A text display has to hang over the road of a toy car park, with a sound module below it on the same upright. The upright stands on a box lid 3 mm thick and 50 x 38 mm, in two slots 7 x 2.96 mm, 23 apart. Datum: the middle of its foot on the lid, seen from the front.

The display's middle is 54.5 right and 71 up. Its board is 80 x 36 with M3 holes at 75 x 31; its frame, 71.2 x 24.2 and 6.8 deep, must show at the front while the board stays 3 mm behind. With its plug, the display reaches 14.5 mm behind the upright. The sound module is 24 wide and stands on its own 3 mm spacers, with two M3 screws 16 apart, 32 up. A cross plate 3 mm thick steadies the foot and needs a notch 6 high.

A barrier arm swings 23.7 mm behind the upright. The display weighs 35 g. Stay within 120 mm of height. 3,000 a year.

Post and head are one piece of 3 mm plywood, so the head needs no joint of its own. The laser cuts it in one pass.

The post is 30 mm wide, which takes the 24 mm sound module and is as wide as the foot. The head is 42 high and runs out to 98, leaving about 4 mm of wood outside the display's screw holes. Its top is at 92.

The window is 72.2 x 25, 0.4 to 0.5 mm clear of the frame on each side. The frame comes through it while the board stays behind, well short of the barrier.

The foot rests on the lid only between its tabs, out to 8 mm from the middle; the tabs hang in their slots. The display's 0.34 N acts 46.5 mm beyond the right end of this shoulder: 16 N mm. The left tab, 19.5 mm from that end, must hold about 0.8 N. Two tabs 7.04 long, 23 apart, do this by grip alone, so their fit needs a test cut. A notch 2.96 x 6 between them takes the cross plate.

The model, in build123d:

```python
"""Display bracket."""

from build123d import *

T = 3.0  # set to the measured thickness of each batch of sheet
GRIP = 0.04  # a tab is so much longer than its slot, so that a thumb seats it
SLOT = T - GRIP  # width of the slots and laps that hold a post upright
TAB, TAB_PITCH = 7, 23
M3_HOLE = 3.2
FLARE = 13
HALF_LAP = 6
DISPLAY_POST, DISPLAY_HEIGHT, DISPLAY_REACH, DISPLAY_HEAD = 30, 92, 98, 42
DISPLAY_AT, DISPLAY_WINDOW, VOICE_HEIGHT = (54.5, 71), (72.2, 25), 32
MODULE_HOLES = 16
LCD_HOLES = (75, 31)
FOOT = (TAB_PITCH + TAB + GRIP) / 2
ARCH = (TAB_PITCH - TAB - GRIP) / 2


def outline(corners):
    """A face through corners (x, y) or (x, y, radius)."""
    with BuildSketch() as shape:
        Polygon(*[c[:2] for c in corners], align=None)
        for x, y, *radius in corners:
            if radius:
                fillet(shape.vertices().sort_by_distance((x, y, 0))[0], radius[0])
    return shape.sketch


def foot(lap=True):
    """Right half of the post's foot: the half-lap for a cross plate, and a tab."""
    return [(SLOT / 2, HALF_LAP), (SLOT / 2, 0)] * lap + [(ARCH, 0), (ARCH, -T), (FOOT, -T, 0.5), (FOOT, 0)]


def post_foot(width):
    """The foot, from the post's left edge round to its right. Its two end points would flare a narrower post; the bracket's outline drops them."""
    half = foot() + [(width / 2, FLARE)]
    return [(-x, *rest) for x, *rest in reversed(half)] + half


chin = DISPLAY_HEIGHT - DISPLAY_HEAD
with BuildPart() as bracket:
    with BuildSketch():
        add(outline(post_foot(DISPLAY_POST)[1:-1] + [(FOOT, chin), (DISPLAY_REACH, chin, 5), (DISPLAY_REACH, DISPLAY_HEIGHT, 5), (-FOOT, DISPLAY_HEIGHT, 10)]))
        with Locations(DISPLAY_AT):
            Rectangle(*DISPLAY_WINDOW, mode=Mode.SUBTRACT)
            with GridLocations(*LCD_HOLES, 2, 2):
                Circle(M3_HOLE / 2, mode=Mode.SUBTRACT)
        with Locations((0, VOICE_HEIGHT)), GridLocations(MODULE_HOLES, 0, 2, 1):
            Circle(M3_HOLE / 2, mode=Mode.SUBTRACT)
    extrude(amount=T)

result = bracket.part
```
